The foot carries the bean bowl of a table coffee grinder above its wooden top, and hides the bearing bridge beneath. Heights are from the flat deck, radii from the spindle's axis.

- The deck carries a wooden cone, 41.4 mm in radius at its base, sloping at 30 degrees and 4 mm high. It is solid under the slope on the four diagonals.
- The bridge must be cleared: its rim is 32 mm in radius up to 4.5 mm high, then narrows evenly to 25.5 mm at 10 mm high.
- The brass bowl has a spigot 46.2 mm across outside. It reaches down to 8 mm, and the bowl's flare rests at 21.2 mm.
- Load: bowl and beans, under 0.2 kg.
- The foot must come off for repair. Its outside shows, beside polished brass.
- 400 a year, with no press tools.

Spun brass, 0.6 mm thick, matches the bowl and needs only a mandrel. It starts as a closed cup, and the end is parted off to open the neck.

The neck's bore is 46.4 mm, which leaves 0.1 mm a side round the spigot for solder. Its straight part gives a lap of about 7 mm, and its edge at 21.2 mm carries the flare.

Below the neck the sheet steps outward over the bridge's rim. It then lies on the wooden cone as a band at the same 30 degrees, and the outer rim comes down to the deck round the cone's edge, 84 mm across outside. No bend has an inside radius under 1 mm.

Four 2.4 mm holes at 35.8 mm radius, on the diagonals where the wood is solid, take 2 mm round-head brass screws. They are drilled square to the slope so that the heads sit flat. The foot is then polished.

CAD program (CadQuery, mm):

```python
"""Hopper foot."""

from math import cos, radians, sin, tan
import cadquery as cq

BEVEL = 30
SHEET = 0.6
NECK_R = 23.2
FOOT_H = 21.2
FOOT_R = 41.4
FOOT_BAND = [(r, (FOOT_R - r) * tan(radians(BEVEL)), f) for r, f in ((32.6, 1.8), (38.8, 1.6))]  # lies on the mound
FOOT = [(NECK_R, FOOT_H), (NECK_R, 11.2, 2.5), (27, 11, 1.2), (28, 9, 1.8), (31.8, 8, 1.4), *FOOT_BAND, (FOOT_R, 2.5, 1.2), (FOOT_R, 0)]
FOOT_HOLE = 2.4
FOOT_SCREW_R = 35.8
FOOT_SCREWS = 4


def spun(corners, offset):
    """Solid within the rounded contour, with the contour moved out by offset."""
    points = [cq.Vector(*c[:2]) for c in corners]
    ways = [(b - a).normalized() for a, b in zip(points, points[1:])]
    normals = [cq.Vector(-w.y, w.x) for w in ways]
    start = points[0] + normals[0] * offset
    end = points[-1] + normals[-1] * offset

    section = cq.Workplane("XZ").moveTo(0, start.y).lineTo(start.x, start.y)
    for corner, point, n1, n2 in zip(corners[1:-1], points[1:-1], normals, normals[1:]):
        # radius is positive where the contour turns left
        radius = corner[2] if n1.cross(n2).z > 0 else -corner[2]
        middle = (n1 + n2).normalized()
        centre = point + middle * (radius / middle.dot(n1))
        a, b, c = [centre + n * (offset - radius) for n in (n1, middle, n2)]
        section = section.lineTo(a.x, a.y).threePointArc((b.x, b.y), (c.x, c.y))
    section = section.lineTo(end.x, end.y).lineTo(0, end.y).close()
    return section.revolve(360, (0, 0), (0, 1))


foot = spun(FOOT, SHEET).cut(spun(FOOT, 0))

# screw holes, square to the band
slope = radians(BEVEL)
screw_plane = cq.Plane(
    origin=(FOOT_SCREW_R, 0, (FOOT_R - FOOT_SCREW_R) * tan(slope)),
    xDir=(cos(slope), 0, -sin(slope)),
    normal=(sin(slope), 0, cos(slope)),
)
hole = cq.Workplane(screw_plane).circle(FOOT_HOLE / 2).extrude(2 * SHEET, both=True)
for i in range(FOOT_SCREWS):
    foot = foot.cut(hole.rotate((0, 0, 0), (0, 0, 1), 45 + i * 360 / FOOT_SCREWS))

result = foot
```
